- Keeps a robot's wrist level: it runs beside the upper arm from a fixed pin to a swinging crank.
- Pins: two parallel 12 mm journals, 450 mm apart, the same as the aluminium arm's own axes.
- Bearings: one 6001 (12 x 28 x 8 mm) on each pin.
- Datum: the forearm's outer face. The bearings lie from 5 to 13 mm above it, and the crank starts at 17 mm. The rod must fit between. The fixed pin has a 30 mm shoulder under its bearing, which ends 1 mm above the level of that face.
- The crank's lever can be as short as 60 mm, so 0.1 mm of error in length tilts the wrist by 0.1°.
- Force: 2.1 kN, push or pull.
- Temperature: 5 to 40 °C.
- 50 a year.

Length is what this rod is for. A steel rod beside an aluminium arm would be 0.1 mm out after 20 K of warming, which is 0.1° at the wrist. Aluminium follows the arm. The alloy is 7075-T6, and both bearing seats are milled in one setting, 450 mm apart.

The rod is 13 mm thick in a 17 mm space, with 2 mm free on each side, but only 1 mm over the fixed pin's shoulder. Between the eyes it is 20 mm wide. It would buckle in its thin direction at π² x 71,700 x 3,660 / 450² = 12.8 kN, six times the load.

Each eye is 36 mm across, with 4 mm of wall round the bearing. A 2 mm lip holds the outer ring on one side and a circlip groove on the other, so it can't creep out sideways. Radii of 20 mm lead from the shank into the eyes.

The part in build123d (millimetres):

```python
"""Link rod. z = 0 is the face toward the crank, 15 mm above the forearm's outer face, and z runs toward the forearm."""

from collections import namedtuple
from build123d import *

TIGHT = 0.02  # comes off an aluminium seat that grips an outer ring
LEAD = 0.5  # lead-in chamfer
LINK = 450  # shoulder to elbow, elbow to wrist, and eye to eye on the rod
ROD_T, ROD_W, EYE_R, ROD_BLEND = 13, 20, 18, 20
EYE_BEARING, EYE_LIP_D, EYE_LIP = (12, 28, 8), 24, 2  # 6001
Circlip = namedtuple("Circlip", "groove_d groove_w thickness inside")
EYE_CIRCLIP = Circlip(29.4, 1.3, 1.2, 23.6)
DOWN = (Align.CENTER, Align.CENTER, Align.MAX)


def top(z):
    """A face that looks up."""
    return Pos(0, 0, z)


def under(z):
    """A face that looks down."""
    return Pos(0, 0, z) * Rot(180, 0, 0)


def spots(points, z, flip=False):
    return [Pos(x, y) * (under(z) if flip else top(z)) for x, y in points]


def hole(places, d, depth, lead=0.0):
    with Locations(*places):
        Cylinder(d / 2, depth, align=DOWN, mode=Mode.SUBTRACT)
        if lead:
            Cone(d / 2 - lead, d / 2 + lead, 2 * lead, align=DOWN, mode=Mode.SUBTRACT)


ROD_EYES = [(0, 0), (LINK, 0)]
EYE_CIRCLIP_Z = EYE_LIP + EYE_BEARING[2]


def rod_outline():
    with BuildSketch() as s:
        Rectangle(LINK, ROD_W, align=(Align.MIN, Align.CENTER))
        with Locations(*ROD_EYES):
            Circle(EYE_R)
        fillet([v for v in s.vertices() if abs(abs(v.Y) - ROD_W / 2) < 0.01], ROD_BLEND)
    return s.sketch


with BuildPart() as p:
    extrude(rod_outline(), ROD_T)
    hole(spots(ROD_EYES, ROD_T), EYE_BEARING[1] - TIGHT, ROD_T - EYE_LIP, LEAD)
    hole(spots(ROD_EYES, EYE_CIRCLIP_Z, True), EYE_CIRCLIP.groove_d, EYE_CIRCLIP.groove_w)
    hole(spots(ROD_EYES, ROD_T), EYE_LIP_D, ROD_T)

result = p.part
```
